The right-hand cylinder of our plate shear feeds the left one with the oil beneath its piston, so nothing may leak from one side to the other. Design that piston. The bore is 170 mm with a flat blind end. The upper port, a 16 mm drilling in the wall, is centred 14 mm below that end and must stay open with the piston right up. The rod is 80 mm thick; above its shoulder stands an M56 x 2 stud, 48 mm long. Use a double-acting seal of 170 x 155 x 11.5 mm and guide strips 10 mm wide and 1.5 mm thick. Pressure reaches 18 MPa above and 23 MPa below. In the worst cut the full 409 kN goes down into the rod. Speed is 43 mm/s. Sixty a year.

Leakage along the rod's thread is ruled out by making the thread blind: it is 54 mm deep in a piece 80 mm high, so no path leads through. The push passes over the rod's shoulder, not the thread, at 409,000 / 2,560 = 160 MPa, which C45 bears. The body is turned to 169.6 mm, 0.2 mm clear of the bore all round, so that only the guide strips and the seal touch. One strip lies on each side of the seal. On top, a boss 90 mm wide and 28 mm high meets the blind end first. The port's lower edge is 22 mm below that end, so it stays 6 mm clear of the piston's face. Two 12 mm holes take a pin spanner for tightening. An M8 set screw then locks the thread, and its hole is hidden under the lower guide strip.

CAD program (FreeCAD, mm):

```python
"""Master piston."""

import math
import FreeCAD as App
import Part
from FreeCAD import Vector

X, Z = Vector(1, 0, 0), Vector(0, 0, 1)


def ring(count, circle, start=0):
    """Evenly spaced places on a pitch circle."""
    turns = [math.radians(start + 360 * k / count) for k in range(count)]
    return [(circle / 2 * math.cos(t), circle / 2 * math.sin(t)) for t in turns]


BORE = {-1: 150, 1: 170}
PISTON_H = 52
PISTON_BOSS = 28
PISTON_THREAD = 56
FINE_PITCH = 2
PISTON_HOLE = 54
PISTON_SET_AT = 10
SPANNER_D = 12
SPANNER_DEPTH = 14
PISTON_PINS = ring(2, 118, 90)
CLEAR = {3: 3.4, 4: 4.5, 5: 5.5, 6: 6.6, 8: 9, 10: 11, 12: 13.5, 16: 17.5, 20: 22}


def turned(points):
    """Revolves a half section (radius, height) about z."""
    corners = [Vector(r, 0, z) for r, z in points]
    face = Part.Face(Part.makePolygon(corners + corners[:1]))
    return face.revolve(Vector(0, 0, 0), Z, 360)


def drill(shape, places, way, diameter, depth):
    for at in places:
        shape = shape.cut(Part.makeCylinder(diameter / 2, depth, Vector(*at), way))
    return shape


def groove(shape, inner, outer, start, end):
    return shape.cut(turned([(inner / 2, start), (outer / 2, start), (outer / 2, end), (inner / 2, end)]))


def relief(thread, pitch, shoulder, way):
    """A thread's relief at a shoulder, two pitches wide: its floor's diameter, and its two flanks."""
    return thread + 0.5, sorted((shoulder, shoulder + way * 2 * pitch))


def undercut(shape, thread, pitch, shoulder, way):
    floor, flanks = relief(thread, pitch, shoulder, way)
    return groove(shape, 0, floor, *flanks)


def on_plane(z, places):
    return [(x, y, z) for x, y in places]


PISTON_SEAL_AT, PISTON_BANDS_AT, BAND_T, PISTON_SET_TOP = 20, (5, 37), 1.5, PISTON_THREAD / 2 + 20


def piston_grooves(side):
    """For the seal and two guide bands: floor diameter and flanks."""
    return [(BORE[side] - 15, (PISTON_SEAL_AT, PISTON_SEAL_AT + 12))] + [(BORE[side] - 2 * BAND_T, (z, z + 10)) for z in PISTON_BANDS_AT]


side = 1

radius = BORE[side] / 2 - 0.2
head = turned([(0, 0), (radius - 1, 0), (radius, 1), (radius, PISTON_H - 1), (radius - 1, PISTON_H), (45, PISTON_H), (45, PISTON_H + PISTON_BOSS), (0, PISTON_H + PISTON_BOSS)])
head = drill(head, [(0, 0, 0)], Z, PISTON_THREAD, PISTON_HOLE)
head = undercut(head, PISTON_THREAD, FINE_PITCH, PISTON_HOLE, -1)
for floor, flanks in piston_grooves(side):
    head = groove(head, floor, BORE[side], *flanks)
head = drill(head, on_plane(PISTON_H, PISTON_PINS), -Z, SPANNER_D, SPANNER_DEPTH)
head = drill(head, [(0, 0, PISTON_SET_AT)], X, 8, PISTON_SET_TOP)
head = drill(head, [(PISTON_SET_TOP, 0, PISTON_SET_AT)], X, CLEAR[8], radius)

result = head.removeSplitter()
Part.show(result)
```
